This compound gear passes a servo's torque to the output wheel. It goes in last, lowered onto a fixed 2 mm pin. Heights are from the deck, z=0, in mm.

- On the pin it has from z=2.6, where another gear ends, to a bush at z=8.6.
- Driver: 9.0 away, 10 teeth, module 0.35, shift +0.52, at z=6.2–8.4. The reduction is 4.1:1. Below z=6.2 the driver's body is 10.8 across.
- Output wheel: 11.0 away on the opposite side, 34 teeth, module 0.5, shift −0.45, at z=2.7–6.2. The reduction is 3.4:1. Above it the output shaft is 6.8 across.

With a cold motor stalled, the tooth loads are 110 N from the driver and 282 N on the output wheel. It turns at up to 205 rpm in grease. Annual need: 50,000.

The two meshes lie at different heights, so the wheel goes on top and the pinion hangs below it. The ratios give 41 and 10 teeth.

The pinion is the hard-worked end. Over the output wheel's 3.5 mm, with a form factor of 0.3, its root stress is 282 / (3.5 x 0.5 x 0.3) = 540 MPa. That asks for 16MnCr5, case-hardened, and a shift of +0.45 to thicken the roots. Between root and bore 1.1 mm of steel remains.

The wheel is 1.9 mm thick and 14.8 across, which passes the output shaft by 0.18 mm and clears the output wheel below by 0.3. The pinion's teeth start right at the wheel's face, with no room for a cutter to run out, so the gear is metal injection moulded in one piece.

It is 5.8 mm long, which leaves 0.2 of end play. The bore is 2.02 mm, with its larger chamfer at the pinion's end, as that end meets the pin first. Moulding and hardening can put so small a bore out by more than its 0.02 of play, so it is moulded undersize and honed to 2.02 after hardening.

The model, in build123d:

```python
"""Third gear, drawn upside down: z=0 is the wheel's top face, which lies 8.4 above the deck, and the pinion points up. It goes onto its pin pinion first."""

from collections import namedtuple
from math import acos, cos, degrees, pi, radians, sin, tan
from build123d import *

LEAD_IN = 0.3
Gear = namedtuple("Gear", "module teeth shift addendum pressure_angle backlash", defaults=(1, 20, 0.025))
WHEEL_3 = Gear(0.35, 41, -0.3)
PINION_3 = Gear(0.5, 10, 0.45, 0.95)
ROOT_FILLET = 0.25  # its height, in modules


def tip_d(gear):
    return gear.module * (gear.teeth + 2 * gear.addendum + 2 * gear.shift)


def root_d(gear):
    return gear.module * (gear.teeth - 2.5 + 2 * gear.shift)


CENTRE_PIN_D = 2
RUNNING_FIT = 0.02
SMALL_CHAMFER = 0.1
TOOTH_CHAMFER = 0.2
CENTRE_BORE = CENTRE_PIN_D + RUNNING_FIT
WHEEL_3_T = 1.9
GEAR_3_L = 5.8


def at_height(z):
    return Plane.XY.offset(z)


def polar(r, angle):
    return r * cos(radians(angle)), r * sin(radians(angle))


def bore(d, start, end, lead_ins=(LEAD_IN, LEAD_IN)):
    """A hole along z with a chamfer at each end."""
    r, (first, last) = d / 2, lead_ins
    with BuildPart() as hole:
        with BuildSketch(Plane.XZ):
            Polygon((0, start), (r + first, start), (r, start + first), (r, end - last), (r + last, end), (0, end), align=None)
        revolve(axis=Axis.Z)
    return hole.part


def flank(gear, inner, outer, count):
    """Radius and half angle of a tooth at count places along its involute."""
    pitch_r, angle = gear.module * gear.teeth / 2, radians(gear.pressure_angle)
    base_r = pitch_r * cos(angle)
    thickness = gear.module * (pi / 2 + 2 * gear.shift * tan(angle)) - gear.backlash
    places = []
    for k in range(count):
        r = inner + (outer - inner) * k / (count - 1)
        roll = acos(min(1, base_r / r))
        places.append((r, degrees(thickness / (2 * pitch_r) + tan(angle) - angle - tan(roll) + roll)))
    return places


def teeth(gear):
    """A gear's outline, with a tooth on +x and fully rounded roots."""
    root_r, step = root_d(gear) / 2, 360 / gear.teeth
    side = flank(gear, root_r + ROOT_FILLET * gear.module, tip_d(gear) / 2, 7)
    (foot_r, foot_half), (tip_r, tip_half) = side[0], side[-1]
    with BuildLine() as tooth:
        Spline([polar(r, -half) for r, half in side])
        ThreePointArc(polar(tip_r, -tip_half), (tip_r, 0), polar(tip_r, tip_half))
        Spline([polar(r, half) for r, half in reversed(side)])
        ThreePointArc(polar(foot_r, foot_half), polar(root_r, step / 2), polar(foot_r, step - foot_half))
    return Face(Wire([edge.rotate(Axis.Z, k * step) for k in range(gear.teeth) for edge in tooth.edges()]))


def pinion(gear, start, end):
    """Its teeth from start up to its free end, where a chamfer leads them into mesh."""
    r = tip_d(gear) / 2 + TOOTH_CHAMFER
    with BuildPart() as body:
        with BuildSketch(at_height(start)):
            add(teeth(gear))
        extrude(amount=end - start)
        with BuildSketch(Plane.XZ):
            Polygon((0, start), (r, start), (r, end - 2 * TOOTH_CHAMFER), (r - 2 * TOOTH_CHAMFER, end), (0, end), align=None)
        revolve(axis=Axis.Z, mode=Mode.INTERSECT)
    return body.part


with BuildPart() as gear:
    extrude(teeth(WHEEL_3), WHEEL_3_T)
    add(pinion(PINION_3, WHEEL_3_T, GEAR_3_L))
    add(bore(CENTRE_BORE, 0, GEAR_3_L, (SMALL_CHAMFER, LEAD_IN)), mode=Mode.SUBTRACT)

result = gear.part
```
